This front body latches a small optical plug into its port; 400,000 a year, in damp air. From its front face, the port takes a 4.47 mm square for 12.1 mm with a 3.1 mm nose bore, 3.4 mm deep, and a 3.3 mm wide root on top, 5.65 mm above the underside. Fixed shoulders stand at 8.6 mm, from 5.8 mm above the underside; they must hold 50 N of cord pull while the port keeps the catch from rising, and let go when a trigger presses down between 12.1 and 13 mm. Inside, a sprung carrier (1.9 mm nose, hexagon 2.8 mm across flats) rests with the hexagon's front at 4.0 mm, must not turn, and retreats 1.2 mm. A rear cap enters from behind, 3.3 mm square with 0.5 mm chamfers along its corners from 6.2 mm on, with flank lugs at 8.7 to 9.9 mm, 4.4 mm across and 1.7 mm high.

Latch and snap both have to bend, so I mould the piece in V-0 PA6 and size it for damp nylon, which yields at about 45 MPa.

The latch is an arm rooted at the front. It thins from 0.85 mm to 0.75 mm at the knee to spread the bending, then rises at only 12°. The pull therefore runs along it as in a strut: 50 N on 0.75 x 3.3 mm is 20 MPa. The ears are 4.3 mm wide and stand 6.9 mm above the underside, 1.1 mm over the shoulders' lower edge, with a sloped lead-in. A 2.3 mm lever runs on to 13 mm for the trigger.

Inside, a 0.6 mm wall stops the carrier, and a hexagon pocket, 3.0 mm across flats, keys it. Slits at top and bottom, 1.8 mm wide with rounded ends, let the flanks spread about 0.45 mm each over the lugs. Side windows catch these; they bear 32 MPa.

The part in FreeCAD (millimetres):

```python
"""LC housing.

X runs back from the front face; Y and Z start on the bore's axis, 2.235 mm above the underside, with the latch on top (+Z).
"""

from math import cos, radians, sin, sqrt, tan
import FreeCAD as App
import Part
from FreeCAD import Vector

DRAFT, PLAY, EDGE = 0.6, 0.2, 0.15
SLOPE = tan(radians(DRAFT))
SEAT_PLAY, SNAP_ROOM = 0.1, 0.15  # of a snapped piece in its seat, and how far it can go past its click
RECESS_L, RECESS_DEPTH = 1.8, 0.12  # sinks a gate's stub below a face that slides
MATED = 0.5  # how far its mate pushes a ferrule back
GRIP_W = 8.9
LC_NOSE_BORE = 3.1
LC_NOSE_DEPTH = 3.4
LC_SIDE, LC_CORNER, LC_L = 4.47, 0.4, 12.1
CATCH_AT, EAR_AT, EAR_LEAD, EAR_W, EAR_TOP = 8.6, 6.6, 1.2, 4.3, 4.7  # pressed, the ears lie level with the root
LC_TIP_AT = CATCH_AT - 9.9 - MATED
ROOT_AT, ROOT_END, ROOT_W, ROOT_TOP, LEVER_W = 1.1, 2.2, 3.3, 5.65 - LC_SIDE / 2, 2.3
KNEE_AT, ARM_RISE = 3.8, 12
LATCH_END = 13
LATCH_RISE = 15
ROOT_T, KNEE_T, LEVER_T, LEVER_TIP_T = 0.85, 0.75, 1.1, 0.5  # the arm thins toward the knee, to bend evenly; the lever is stiff
BARREL_AT = LC_TIP_AT + 4.9
BARREL_NOSE_D = 1.9
HEX_X, HEX_L, HEX_FLATS = 0.9, 1, 2.8
LC_SPRING_AT, LC_TRAVEL = BARREL_AT + HEX_X + HEX_L, 1.2  # lets the plug go on past its mated place until the ears spring up
SNOUT_AT = LC_SPRING_AT + LC_TRAVEL
SNOUT_SIDE = 3.3
SNOUT_CORNER = 0.5
LC_SLIT_AT, LC_SLIT_W, LC_GATE_AT = 4.2, 1.8, 2.4  # under the latch and underneath
LUG_AT = 8.7
LUG_END = 9.9
LUG_H = 1.7


def outline(points):
    """A closed polygon."""
    return Part.makePolygon(points + points[:1])


def across(x, corners):
    """The outline across the axis at x, from its (y, z) corners."""
    return outline([Vector(x, y, z) for y, z in corners])


def hexagon(flats):
    """Corners of a hexagon that stands on a corner, from its width over flats."""
    radius = flats / 2 / cos(radians(30))
    return [(radius * sin(radians(a)), radius * cos(radians(a))) for a in range(0, 360, 60)]


def octagon(w, h, corner):
    """Corners of a chamfered rectangle."""
    quarter = [(w / 2, h / 2 - corner), (w / 2 - corner, h / 2)]
    half = quarter + [(-y, z) for y, z in quarter[::-1]]
    return half + [(-y, -z) for y, z in half]


def upright(width, *corners):
    """A feature centred on the axis, from the (x, z) corners of its side view."""
    side = outline([Vector(x, width / 2, z) for x, z in corners])
    return Part.Face(side).extrude(Vector(0, -width, 0))


def edges_at(shape, *middles):
    """The edges that have their middle at one of the points."""
    return [e for e in shape.Edges if any(e.CenterOfMass.distanceToPoint(m) < 1e-5 for m in middles)]


def window(start, end, height):
    """An opening through both flanks."""
    return Part.makeBox(end - start, 2 * GRIP_W, height, Vector(start, -GRIP_W, -height / 2))


def gate_recess(x, z):
    return Part.makeBox(RECESS_L, GRIP_W, 2 * RECESS_DEPTH, Vector(x - RECESS_L / 2, -GRIP_W / 2, z - RECESS_DEPTH))


def lever_top(x):
    return EAR_TOP + (x - CATCH_AT) * tan(radians(LATCH_RISE))


def lc_housing_core():
    """The room in the housing: nose bore, stop wall, hexagon pocket, seat of the rear cap, and two round-ended slits that let it spread."""
    stop, step, hole, seat, taper = BARREL_AT + HEX_X, SNOUT_AT - SNAP_ROOM, BARREL_NOSE_D + PLAY, SNOUT_SIDE + SEAT_PLAY, 0.04
    slit = LC_SLIT_W / 2
    mouth = slit + SLOPE * (LC_L - LC_SLIT_AT)
    reach = LC_SIDE / 2 + EDGE
    flare = SLOPE * (LC_L - step)
    axis = Vector(1, 0, 0)
    bore = Part.makeCone((LC_NOSE_BORE + taper) / 2, (LC_NOSE_BORE - taper) / 2, LC_NOSE_DEPTH, Vector(0, 0, 0), axis)
    stop_wall = Part.makeCylinder(hole / 2, stop - LC_NOSE_DEPTH, Vector(LC_NOSE_DEPTH, 0, 0), axis)
    pocket = Part.Face(across(stop, hexagon(HEX_FLATS + PLAY))).extrude(Vector(step - stop, 0, 0))
    cap_seat = Part.makeLoft(
        [
            across(step, octagon(seat, seat, SNOUT_CORNER)),
            across(LC_L, octagon(seat + 2 * flare, seat + 2 * flare, SNOUT_CORNER + (2 - sqrt(2)) * flare)),
        ],
        True,
        True,
    )
    corners = [(LC_SLIT_AT, -slit), (LC_L, -mouth), (LC_L, mouth), (LC_SLIT_AT, slit)]
    slits = Part.Face(outline([Vector(x, y, -reach) for x, y in corners])).extrude(Vector(0, 0, 2 * reach))
    slits = slits.makeFillet(slit - SEAT_PLAY, edges_at(slits, Vector(LC_SLIT_AT, -slit, 0), Vector(LC_SLIT_AT, slit, 0)))
    return bore.multiFuse([stop_wall, pocket, cap_seat, slits])


roof, slot_end = LC_SIDE / 2, (ROOT_END, ROOT_TOP - ROOT_T)
knee, heel = (KNEE_AT, ROOT_TOP - KNEE_T), (CATCH_AT, EAR_TOP - LEVER_T)
ramp = (EAR_AT, ROOT_TOP + (EAR_AT - KNEE_AT) * tan(radians(ARM_RISE)))

body = Part.makeBox(LC_L, LC_SIDE, LC_SIDE, Vector(0, -LC_SIDE / 2, -LC_SIDE / 2))
body = body.makeFillet(LC_CORNER, [e for e in body.Edges if abs(e.CenterOfMass.x - LC_L / 2) < 1e-5])
body = body.makeChamfer(0.25, [e for e in body.Edges if abs(e.CenterOfMass.x) < 1e-5])

# latch: root, and arm as far as the catch
arm = upright(ROOT_W, (ROOT_AT, roof - EDGE), (KNEE_AT, roof - EDGE), (KNEE_AT, roof), (ROOT_END, roof), slot_end, knee, heel, ramp,
              (KNEE_AT, ROOT_TOP), (ROOT_AT, ROOT_TOP))
arm = arm.makeFillet(LC_CORNER, edges_at(arm, Vector(ROOT_AT, 0, ROOT_TOP)))
arm = arm.makeFillet(EDGE, edges_at(arm, Vector(ROOT_END, 0, roof), Vector(slot_end[0], 0, slot_end[1])))

# ears with a lead-in
ears = upright(EAR_W, ramp, heel, (CATCH_AT, EAR_TOP), (EAR_AT + EAR_LEAD, lever_top(EAR_AT + EAR_LEAD)))

# lever
lever = upright(LEVER_W, heel, (LATCH_END, lever_top(LATCH_END) - LEVER_TIP_T), (LATCH_END, lever_top(LATCH_END)), (CATCH_AT, EAR_TOP))

result = (
    body.multiFuse([arm, ears, lever])
    .cut(lc_housing_core())
    .cut(gate_recess(LC_GATE_AT, -roof))
    .cut(window(LUG_AT - SNAP_ROOM, LUG_END, LUG_H + SEAT_PLAY))
    .removeSplitter()
)
Part.show(result)
```
